Two sensors look straight down into an open-topped sand hopper to tell how much is left. They need a support that reaches out from the roof over the hopper's front end.

- The roof is 2 mm stainless sheet, level, and ends in a straight rear edge. Datum: the middle of that edge, at the roof's top face.
- Sensor axes: 97 mm behind the edge, 25 mm to either side of the middle.
- Both sensors are threaded barrels M18 × 1, 50 mm long, each held by two nuts 24 mm across flats, 4 mm thick. They see from 50 to 400 mm.
- The belt to be seen lies 395 mm below the datum.
- Load: 100 N downward at the free end, from a hand or from sand that misses the opening.
- Damp, dust, ammonia.
- Yearly need: 60.

A flat plate does this without a fold: 96 × 152 mm, laid on the roof with 33 mm of lap and welded there. It is 304, so it welds to the stainless roof and needs no paint. The laser cuts the outline and both holes in one go, and tumbling takes off the edges.

The thickness comes from the hand that leans on it. The plate stands out 119 mm, so 100 N gives 11.9 N m at the roof's edge. With 3 mm the section modulus is 144 mm³ and the stress 83 MPa, well under the 205 MPa at which 304 yields. With 2 mm it would be 186 MPa, too close.

The holes are 18.5 mm, an easy fit for M18. With half of each barrel below the plate, the sensors' faces are 370 mm from the belt, inside their 400 mm. The corners are rounded to 5 mm, since people reach past them.

The part in FreeCAD (millimetres):

```python
"""Sonar holder. The middle of the roof's rear edge, at its top face, lies at (0, 373, 498); y runs to the rear, z up."""

import FreeCAD as App
import Part
from FreeCAD import Vector

Z = Vector(0, 0, 1)
SIDES = (-1, 1)
WALL_T = 2
PLATE_T = 3
RELIEF = 5
LEAD_IN = 0.5
HEIGHT = 500
BEAM_Z = HEIGHT - 2 * WALL_T  # the roof's underside
SONAR_AT, EMPTY_AT = [Vector(side * 25, 470, BEAM_Z + WALL_T) for side in SIDES]  # over the front of the belt, which runs empty last
SONAR_HOLDER = (-48, 48, 340, 492)  # from and to, in x and y
SENSOR_D = 18


def holes(shape, points, way, d, reach=9):
    """Holes that reach both ways from their points."""
    return shape.cut([Part.makeCylinder(d / 2, 2 * reach, p - way * reach, way) for p in points])


x0, x1, y0, y1 = SONAR_HOLDER
holder = Part.makeBox(x1 - x0, y1 - y0, PLATE_T, Vector(x0, y0, SONAR_AT.z))
corners = [e for e in holder.Edges if abs(e.BoundBox.ZLength - PLATE_T) < 0.01]
holder = holder.makeFillet(RELIEF, corners)
holder = holes(holder, [SONAR_AT, EMPTY_AT], Z, SENSOR_D + LEAD_IN)

result = holder
Part.show(result)
```
